The sides of a simulator's nose are open between an upper and a lower tube, both 20 mm in diameter. A flat cover on each side should hide the pedals' mechanism and keep shoes inside. The datum is the rear end of the upper tube's axis.

- The lower tube's axis is 283 mm below at the rear and rises evenly to 235 mm below at the front.
- A bulkhead closes the front at 670.6 mm.
- Clips round the tubes hold the cover. Each has two M4 screws, 44 mm apart along the tube and 20 mm from its axis, towards the opening.
- Clip middles: 160 and 540 mm along the upper tube, 545 mm along the lower one.
- It carries only itself and a shoe's knock, while the cockpit rolls 45° each way.
- Left and right should be the same piece. Four a year.

With only its own weight and a shoe's knock to carry, the panel should be light and cheap to cut: 1.52 mm aluminium 5052, laser-cut flat and coated white. As it has no bends or countersinks, the same piece turned over fits the other side.

The edges lie 12 mm from the tube axes, which leaves 2 mm beside each tube for welds and coating. The lower edge rises by about 4° with its tube, so the gap looks even. The front edge stops 3 mm short of the bulkhead.

Eight 5 mm holes match four clips' M4 screws, with 0.5 mm of play all round for the welded frame's errors. They sit 8 mm from the edge. The corners are rounded by 1.5 mm, because hands and shoes pass here.

The fourth clip is one more than the brief lists, and is asked of the clips' designer: the same clip on each side, with its middle 160 mm along the lower tube. With only three, the lower edge has no screw in its first 520 mm, and a push of 50 N bends the lower rear corner out by about 50 mm, which lets a shoe out. With four, the corner stands 136 mm from the line between the nearest screws. Taken as a triangle that is as wide there as it is long, it bends by 6 × 50 × 136² / (70,000 × 1.52³) = 23 mm under the same push, too narrow a gap for a shoe.

The model, in CadQuery:

```python
"""Nose panel. x runs forward and y up; the origin lies 100 mm below the rear end of the upper tube's axis."""

import math
import cadquery as cq


def cos(angle):
    return math.cos(math.radians(angle))


def tan(angle):
    return math.tan(math.radians(angle))


SIDES = (1, -1)
GA16 = 1.52
COVER_HOLE = 5
FRONT_Y = 800
TUB_X, UPPER_Z, LOWER_Z = 275, 100, -183
KINK_Y = 150
NOSE_X, NOSE_LOW_Z = 110, -135
NOSE_ANGLE = math.degrees(math.atan2(TUB_X - NOSE_X, FRONT_Y - KINK_Y))
NOSE_RUN = (FRONT_Y - KINK_Y) / cos(NOSE_ANGLE)
NOSE_RISE = math.degrees(math.atan2(NOSE_LOW_Z - LOWER_Z, NOSE_RUN))
PANEL_GAP = 12  # from the middle of a tube to the edge of a panel
CLIP_PITCH = 44
CLIP_SCREW = 20
NOSE_UPPER_CLIP_S, NOSE_LOWER_CLIP_S = (160, 540), (160, 545)  # the lower clip at 160 holds the rear corner against shoes
NOSE_CLIPS = [
    *[cq.Location((s, UPPER_Z, 0), (0, 0, 1), 180) for s in NOSE_UPPER_CLIP_S],
    *[cq.Location((0, LOWER_Z, 0), (0, 0, 1), NOSE_RISE) * cq.Location((s, 0, 0)) for s in NOSE_LOWER_CLIP_S],
]


def clip_screws(clips, tab=1):
    return [
        (clip * cq.Location((end * CLIP_PITCH / 2, tab * CLIP_SCREW, 0))).toTuple()[0][:2]
        for clip in clips
        for end in SIDES
    ]


def white_panel(corners, screws):
    return (
        cq.Workplane("XY")
        .polyline(corners)
        .close()
        .extrude(GA16)
        .edges("|Z")
        .fillet(1.5)
        .faces(">Z")
        .workplane(origin=(0, 0, 0))
        .pushPoints(screws)
        .hole(COVER_HOLE)
    )


front, top, foot = NOSE_RUN - 3, UPPER_Z - PANEL_GAP, LOWER_Z + PANEL_GAP

result = white_panel([(0, foot), (front, foot + front * tan(NOSE_RISE)), (front, top), (0, top)], clip_screws(NOSE_CLIPS))
```
